Eight cables and hoses, the thickest 15 mm, climb through a vertical steel tube in the turning axis of a welding robot. The tube stands still while the lines twist in it by up to 167° either way, thousands of times a day. We need something that keeps them off the steel along the whole tube and at both its ends, where they bend away.

Taking the tube's lower end as zero: its bore is 43 mm and it ends at 137. The lower end is a flat flange 78 across with more than 50 mm of free room below. The upper end is 48 across. The piece goes in from below, after which nobody can reach it without dropping the harness, so it must not creep out. Leave the lines at least 38 mm clear. The place is dry and closed. 500 a year.

The lines rub as they twist, so the surface has to be smooth and slippery. Acetal does that without grease, and it turns cleanly from tube stock; at 500 a year a mould isn't worth making.

The body is 43.08 mm across for a 43 bore, so it presses in with no screws, but the press alone won't keep it there. Acetal shrinks about 0.1 mm per metre and degree more than steel, so some 19 °C of cooling uses up the 0.08 mm, and acetal also slackens under lasting pressure. Held by the press alone, the liner could then creep down out of the tube. So it has a lip 45 across, from 137.3 to 138.8, square below and sloped above: pressed through the bore it is squeezed by 4.4%, which acetal bears once, and it catches over the tube's rim, where a chamfer opens the bore to 44.5. A 40 mm bore leaves a wall of 1.5 mm, enough because the steel tube backs all but its top 4 mm, and gives 2 mm more than the lines ask for.

At the bottom, a collar 50 across and 2 thick covers the tube's edge and stops the liner as it is pushed up. At the top it stands 4 mm out of the tube, so lines that bend away lean on plastic and not on the steel rim. Both mouths of the bore are chamfered, so that no sharp edge cuts a jacket.

CAD program (OpenSCAD, mm):

```openscad
// Tube liner. z points up; the steel tube's lower end, the brief's zero, is at z = 58.

$fn = 96;

TIGHT = 0.02;  // on a shaft that is pressed in
EDGE = 0.5;  // chamfer

DECK_LOW = 62;
TUBE_1_D = 48;
TUBE_1_BORE = 43;
LINER_BORE = 40;
ROOF_Z = 196;
TUBE_1_START = DECK_LOW - 4;
TUBE_1_END = ROOF_Z - 1;

// the cables rub on plastic only
LINER_START = TUBE_1_START - 2;
LINER_END = ROOF_Z + 3;
FLANGE_R = (TUBE_1_D + 2) / 2;
LINER_R = (TUBE_1_BORE + 4 * TIGHT) / 2;
BORE_R = LINER_BORE / 2;
RIM_EDGE = 0.3 * (LINER_R - BORE_R);  // smaller chamfers on the thin upper rim

// The press lets go in the cold, so a lip catches over the tube's rim: square below, its slope running on into the wall
LIP_R = 22.5;
LIP_Z = TUBE_1_END + 0.3;
LIP = [[LIP_R - 2, LIP_Z], [LIP_R, LIP_Z], [LIP_R, LIP_Z + 0.3], [LIP_R - 2, LIP_Z + 2.8]];

module liner_section() {
    polygon([
        [BORE_R + EDGE, LINER_START],
        [FLANGE_R - EDGE, LINER_START],
        [FLANGE_R, LINER_START + EDGE],
        [FLANGE_R, TUBE_1_START - EDGE],
        [FLANGE_R - EDGE, TUBE_1_START],
        [LINER_R, TUBE_1_START],
        [LINER_R, LINER_END - RIM_EDGE],
        [LINER_R - RIM_EDGE, LINER_END],
        [BORE_R + RIM_EDGE, LINER_END],
        [BORE_R, LINER_END - RIM_EDGE],
        [BORE_R, LINER_START + EDGE]
    ]);
}

rotate_extrude()
    union() {
        liner_section();
        polygon(LIP);
    }
```
